- Keeps a draw-out circuit breaker from being racked while its poles are closed, by blocking the thumb lever that frees the racking drive.
- It turns with the pole shaft, a 22 mm bar of weldable steel. Closing turns the shaft 40°, its underside moving rearward.
- The thumb lever has a horn 10 mm thick, its end rounded to 3 mm radius. Measured from the shaft's axis, the centre of that end rests 10 mm rearward and 24 mm below. Fully pressed, it stands 7.3 mm rearward and 19.3 mm below.
- With the poles less than 4° from open, the horn must rise fully. From 25° of turn to closed, it may rise 0.5 mm at most.
- A hard thumb push of 100 N acts 113 mm from the lever's pivot, the horn 36.7 mm: 308 N, aimed almost at the shaft's axis.
- 3,000 operations without regreasing; 1,500 a year.

The brief asks for a stop that depends only on the pole shaft's angle, so this is a cam fixed to that shaft. It is laser cut from 6 mm S235, which welds readily to the bar; a weld also keeps the lobe in phase.

The lobe ends in an arc of 22.6 mm radius about the shaft. The resting horn comes to 26 - 3 = 23 mm from the axis, so the lobe slides over it with 0.4 mm to spare. Because the arc is concentric, the 308 N push goes through the axis and does not turn the poles.

With the poles closed, the arc reaches from 9° to 42° behind straight down, and the horn stands at 23°. With the poles open, the lobe's leading flank is 1 mm clear of the pressed horn, and about 4° of closing uses that up. The pressed horn comes to 17.6 mm from the axis, 1.6 mm outside the 32 mm hub.

CAD program (build123d, mm):

```python
"""Racking interlock."""

import math
from build123d import *

def polar(centre, radius, angle):
    return (centre[0] + radius * math.cos(math.radians(angle)), centre[1] + radius * math.sin(math.radians(angle)))


O = (0, 0)
STOPPER_HORN = (312, 181)
POLE_SHAFT = (322, 205)
POLE_SHAFT_D = 22
CUT = Mode.SUBTRACT
X, Y, Z = Vector(1, 0, 0), Vector(0, 1, 0), Vector(0, 0, 1)
AXES = {"x": X, "y": Y, "z": Z}
VIEWS = {"x": Plane.YZ, "y": Plane.XZ, "z": Plane.XY}


def view(axis, level):
    """The sketch plane square to an axis."""
    return Plane(AXES[axis] * level, VIEWS[axis].x_dir, VIEWS[axis].z_dir)


def outline(*corners):
    """A polygon; a third number rounds that corner."""
    if sum(a[0] * b[1] - a[1] * b[0] for a, b in zip(corners, corners[1:] + corners[:1])) < 0:
        corners = corners[::-1]
    with BuildSketch() as sketch:
        Polygon(*[c[:2] for c in corners], align=None)
        for radius in sorted({c[2] for c in corners if len(c) > 2}):
            fillet([sketch.vertices().sort_by_distance((*c[:2], 0))[0] for c in corners if c[2:] == (radius,)], radius)
    return sketch.sketch


def discs(points, d):
    with BuildSketch() as sketch:
        with Locations(*points):
            Circle(d / 2)
    return sketch.sketch


def prism(axis, start, end, sketch, mode=Mode.ADD):
    extrude(view(axis, min(start, end)) * sketch, abs(end - start), dir=AXES[axis], mode=mode)


def holes(axis, start, end, points, d):
    prism(axis, start, end, discs(points, d), CUT)


def shaft_cam(t, radius, *corners):
    """A plate on the pole shaft whose lobe ends in an arc about the shaft; its corners are radii and angles."""
    with BuildPart() as part:
        prism("x", 0, t, discs([O], 2 * radius) & outline(*[polar(O, *corner) for corner in corners]))
        prism("x", 0, t, discs([O], 32))
        holes("x", 0, t, [O], POLE_SHAFT_D)
    return part.part


# Covers the position stopper's horn unless the poles are fully open
rim = math.dist(POLE_SHAFT, STOPPER_HORN) - 3.4

result = shaft_cam(6, rim, (15, 247), (rim + 0.5, 269), (2 * rim, 285), (rim + 0.5, 300), (15, 330))
```
